This shaft carries a motor's rotor and a vacuum chuck, and brings the vacuum up to the chuck. It turns at up to 8,000 rpm.

Heights are from the underside of the lower bearing:
- Two 608 bearings (8 × 22 × 7), undersides at 0 and 60.
- Rotor, bore 10 H6, from 18 to 40, pressed on.
- Speed disc, bore 8, from −15 to 0, held by an M8 × 1 nut 6.8 high.
- Lip seal 6 × 16 × 5, from −29 to −24. Vacuum lies below it, in a sump 8 across with its floor at −36.
- V-ring for an 8 shaft, at 72.5.
- Chuck: O-ring 7.5 × 1.5 at 78.5; a 1:5 taper from 7.97 at 80.5, narrowing upward for 8; then a D socket 6.2 across, flat 2.6 from the axis, floor at 95.

The chuck seats on the taper alone. Torque is 0.1 N m; a hand pushes with 50 N, up to 20 off the axis. Keep 2.5 clear for air and some photoresist. 120 a year.

The seal runs on the shaft at 2.5 m/s and resist may pass through it, so it is stainless 420: turned, gun-drilled 3 mm, hardened to 50 HRC at the journal and ground.

The thickest part, 12 mm, lies between rotor and upper bearing. Rotor and lower bearing go on from below, the upper bearing from above, each against a shoulder. Press seats are 8.005 and 10.02 mm; the lengths between are 0.03 mm under size, so parts slide to their seats. Grooves 0.2 mm deep let the grinding wheel run out.

The shaft is 126.5 mm long. It ends 0.5 mm short of the socket's floor, so only the taper seats, and 4 mm above the sump's floor. The 6 mm tip has its flat 2.4 mm from the axis.

A push at the chuck's rim bends it with 1,000 N mm. At the groove by the upper bearing, 7.6 mm across, that is 24 MPa.

The part in FreeCAD (millimetres):

```python
"""Shaft. Hollow, with a centre in each mouth. z = 0 is its lower end, 32 below the underside of the lower bearing."""

import math

import FreeCAD as App
import Part
from FreeCAD import Vector

BREAK, LEAD_IN = 0.3, 0.5  # chamfers on free edges and on fits
PLAY = 0.03  # of spigots and slide fits, off the shaft
FOOT_H = 15
SHEET = 1.5
CHASSIS_T = 2
FLOOR_Z = FOOT_H + CHASSIS_T
CHUCK_TOP = 202
CHUCK_H = 23
SOCKET_DEPTH = 19
TAPER, TAPER_START, TAPER_L = 1 / 5, 4.5, 8  # DIN 254
CHUCK_Z = CHUCK_TOP - CHUCK_H
BEARING_BORE = 8
BEARING_W = 7
SHAFT_BORE, SHAFT_CENTRE, SHOULDER_D = 3, 3.6, 12
TIP_D, TIP_L, TIP_GAP, SHAFT_FLAT = 6, 6.5, 0.5, 2.4
RELIEF_W, RELIEF_DEPTH = 1.5, 0.2
SEAL_BORE = 6
SEAL_W = 5
STACK = 20
ROTOR_BORE = 10
ROTOR_L = 22
BEARING_SEAT, ROTOR_SEAT, SLIDE_SEAT = BEARING_BORE + 0.005, ROTOR_BORE + 0.02, BEARING_BORE - PLAY  # k5, p6, e7
TAPER_END = SLIDE_SEAT - TAPER * TAPER_L
BODY_L = 50
CAP_T = 10
BLOCK_H = 41
CHAMBER_DEPTH = 15
NUT_ROOM_DEPTH = 3
PILLAR_L = 138.5
STATOR_RISE, UPPER_BEARING_RISE, LOWER_BEARING_DROP, SHAFT_TAIL = 15, 56, 4, 3
BRACE_Z = FLOOR_Z + PILLAR_L
PLATE_Z = BRACE_Z + SHEET
BODY_Z = PLATE_Z - BODY_L
STATOR_Z = BODY_Z + STATOR_RISE
ROTOR_Z = STATOR_Z + (STACK - ROTOR_L) / 2
UPPER_BEARING_Z = BODY_Z + UPPER_BEARING_RISE
LOWER_BEARING_Z = BODY_Z - LOWER_BEARING_DROP
BLOCK_Z = BODY_Z - CAP_T - BLOCK_H
SEAL_Z = BLOCK_Z + BLOCK_H - CHAMBER_DEPTH - NUT_ROOM_DEPTH - SEAL_W
SHAFT_Z = SEAL_Z - SHAFT_TAIL
TAPER_Z = CHUCK_Z + TAPER_START
SHAFT_L = CHUCK_Z + SOCKET_DEPTH - TIP_GAP - SHAFT_Z
SHAFT_THREAD = (9, 19)


def turned(*outline):
    """Revolves an outline of (diameter, height) about z."""
    points = [Vector(d / 2, 0, z) for d, z in outline]
    half = Part.Face(Part.makePolygon(points + points[:1]))
    return half.revolve(Vector(0, 0, 0), Vector(0, 0, 1), 360)


def relieved(d, shoulder, way=1):
    """The end of a ground seat, with the groove in which the wheel runs out at its shoulder."""
    root, edge = d - 2 * RELIEF_DEPTH, shoulder - way * RELIEF_W
    return [(d, edge), (root, edge), (root, shoulder)][::way]


lower, rotor, upper = LOWER_BEARING_Z - SHAFT_Z, ROTOR_Z - SHAFT_Z, UPPER_BEARING_Z - SHAFT_Z
(start, end), root, guide, taper = SHAFT_THREAD, BEARING_BORE - 1.6, ROTOR_BORE - PLAY, TAPER_Z - SHAFT_Z
centre_depth = (SHAFT_CENTRE - SHAFT_BORE) / 2 / math.tan(math.radians(60 / 2))
shaft = turned(
    (SHAFT_CENTRE, 0), (SEAL_BORE - 1, 0), (SEAL_BORE, 1.5), *relieved(SEAL_BORE, start),  # seal journal
    (BEARING_BORE - 2 * LEAD_IN, start), (BEARING_BORE, start + LEAD_IN), (BEARING_BORE, end), (root, end), (root, end + RELIEF_W),  # thread
    (SLIDE_SEAT, end + RELIEF_W), (SLIDE_SEAT, lower), (BEARING_SEAT, lower), *relieved(BEARING_SEAT, lower + BEARING_W),  # disc and lower bearing
    (guide, lower + BEARING_W), (guide, rotor), (ROTOR_SEAT, rotor), *relieved(ROTOR_SEAT, rotor + ROTOR_L), (SHOULDER_D, rotor + ROTOR_L),  # rotor
    (SHOULDER_D, upper), *relieved(BEARING_SEAT, upper, -1), (BEARING_SEAT, upper + BEARING_W),  # upper bearing
    (SLIDE_SEAT, upper + BEARING_W), (SLIDE_SEAT, taper), (TAPER_END + TAPER * TIP_GAP, SHAFT_L - TIP_L),  # chuck seat
    (TIP_D, SHAFT_L - TIP_L), (TIP_D, SHAFT_L - BREAK), (TIP_D - 2 * BREAK, SHAFT_L),
    (SHAFT_CENTRE, SHAFT_L), (SHAFT_BORE, SHAFT_L - centre_depth), (SHAFT_BORE, centre_depth))  # bore and centres
flat = Part.makeBox(TIP_D, 2, TIP_L, Vector(-TIP_D / 2, SHAFT_FLAT, SHAFT_L - TIP_L))

result = shaft.cut(flat).removeSplitter()
Part.show(result)
```
